Background: a rubber track belt is driven by a 12 mm thick toothed disc with 11 teeth. The disc is too narrow to bear the belt, so it needs a support on each face. The same part should serve both faces. Distances are from the disc's middle plane.

- The belt's inner face runs on a 204 mm diameter, pulling with up to 2.9 kN. Its guide lugs run from 26 mm outward on both sides.
- At each tooth the belt has a hole, 22 mm along and 18 mm across. Grain comes in there and has to get out again.
- Hub: 36 mm diameter. Four M6 bolts on a 76 mm circle clamp both supports, the disc and a drive ring 94 mm across; peak torque 42 N m.
- On the inner side a fixed 56 mm nose reaches to 15 mm.
- Dry running, no grease.
- 120 a year.

The belt wants width at the rim, while hub and fixed nose want a thin middle. So this is a shallow drum: a 6 mm web against the disc and an 8 mm rim, 19 mm wide in all. It ends at 25 mm, 1 short of the guide lugs. The web's face at 12 mm clears the nose by 3.

The belt's holes reach 3 mm past the disc on each side, and a closed rim would pack with grain there. At each tooth a slot 26 mm wide therefore runs out through web and rim from a 75 mm radius, with a round inner end.

That leaves 11 pieces of rim, each about 32 mm long. Under roughly 0.45 MPa of belt pressure, each bends at the web with 0.45 × 32 × 13 × 6.5 / 320 = about 4 MPa, which is little for acetal. The web itself is weaker: between the slots' round ends it is only 16 mm wide and 6 thick. The load on the full 19 mm, 0.45 × 32 × 19 = 274 N, acts 6.5 mm from the web's middle, so it bends the web with 274 × 6.5 / 96 = 18.5 MPa and presses it with 274 / 96 = 2.9. Together that is about 21 MPa, a third of acetal's yield of about 65, so it holds.

All features are open to one side, so it is milled from plate in one set-up. At 120 a year I avoid a mould.

CAD program (build123d, mm):

```python
"""Sprocket drum. z = 0 is the web's face against the disc, 6 mm from the disc's middle plane; z points away from the disc."""

from math import cos, pi, radians, sin
from build123d import *

CLEAR = {3: 3.4, 4: 4.5, 5: 5.5, 6: 6.6, 8: 8.5}
TEETH = 11
SPROCKET_R = 102
WHEEL_W, WHEEL_EDGE = 50, 1.5
DISC_T = 12
DRUM_W, DRUM_WEB, DRUM_RIM = (WHEEL_W - DISC_T) / 2, 6, 8
HUB_D = 36
HUB_BOLTS, HUB_PCD = 4, 76
SHED_W, SHED_PCD = 26, 150  # at each tooth, a way out for grain
BASE = (Align.CENTER, Align.CENTER, Align.MIN)


def ring(d, count, start=0):
    return [(d / 2 * cos(radians(start) + 2 * pi * i / count), d / 2 * sin(radians(start) + 2 * pi * i / count)) for i in range(count)]


def rims(part, *places):
    """The circular edges at (diameter, z)."""
    return [e for e in part.edges().filter_by(GeomType.CIRCLE) if any(abs(2 * e.radius - d) < 0.005 and abs(e.arc_center.Z - z) < 0.005 for d, z in places)]


def wheel_holes():
    """Pilot, bolt holes and the openings that let grain fall out of the sprocket."""
    with BuildSketch() as s:
        Circle(HUB_D / 2)
        with Locations(*ring(HUB_PCD, HUB_BOLTS)):
            Circle(CLEAR[6] / 2)
        with Locations(*ring(SHED_PCD, TEETH, 180)):
            Circle(SHED_W / 2)
    return s.sketch


with BuildPart() as p:
    Cylinder(SPROCKET_R, DRUM_W, align=BASE)
    with Locations((0, 0, DRUM_WEB)):
        Cylinder(SPROCKET_R - DRUM_RIM, DRUM_W, align=BASE, mode=Mode.SUBTRACT)
    chamfer(rims(p, (2 * SPROCKET_R, DRUM_W)), WHEEL_EDGE)
    extrude(wheel_holes(), DRUM_WEB, mode=Mode.SUBTRACT)
    with PolarLocations(SHED_PCD / 2, TEETH, 180):  # the rim is open where grain comes up through the belt
        Box(SPROCKET_R, SHED_W, DRUM_W, align=(Align.MIN, Align.CENTER, Align.MIN), mode=Mode.SUBTRACT)

result = p.part
```
